A robot's hatch has three chevron-shaped slots through which a blue status lamp shines. Something must close them against rain and let the light out.

Datum: x from the hatch's middle, v rearward from a line 8.8 behind its front fold, on its underside.

- The slots lie within x = ±71 and v = 73 to 193. They are widest at v = 104 and narrow to x = ±21 at v = 179.
- M5 screws come through the hatch at (±48, 83) and (0, 220).
- A lamp of 70 × 20 at v = 128 and a flat 2.4 GHz aerial of 12 × 40 at v = 88, together 10 g, are stuck to its inner side. The aerial must work through it.
- Stiffeners bound the room at v = 42 and 256, and handle screws at x = ±112.
- Rain and sun; IP54.
- 150 a year.

Light and radio must both pass, which rules out metal. Acrylic does both and stands up to sun. It is laser-cut from 3 mm sheet, which leaves a smooth edge and needs no tool for 150 a year.

The outline follows the chevrons: 164 wide from v = 62 to 135, then narrowing to 36 at v = 232. It overlaps the slots by 11 at the front and at the widest point. That is the land for a bed of clear silicone, which seals the slots. The screws' holes go through both hatch and window, so silicone goes under the screws' heads too. The tail runs on past the last slot to reach the third screw.

The holes are 5.5 for M5. Acrylic expands more than the steel hatch, by about 0.3 mm over the 145 between screws for 40 K, and the 0.5 takes that up. Corners are rounded by 8, so that no crack starts there.

The part in CadQuery (millimetres):

```python
"""Lamp window. X is the brief's x and Y its v; the face at Z = 3 lies against the hatch's underside, and Z = 0 is the inner side."""

import cadquery as cq

LAMP_SCREWS = [(-48, 83), (48, 83), (0, 220)]
LAMP_T = 3

result = (
    cq.Workplane("XY")
    .polyline([(-82, 62), (82, 62), (82, 135), (18, 232), (-18, 232), (-82, 135)])
    .close()
    .extrude(LAMP_T)
    .edges("|Z")
    .fillet(8)
    .faces(">Z")
    .workplane(origin=(0, 0, 0))
    .pushPoints(LAMP_SCREWS)
    .hole(5.5)
)
```
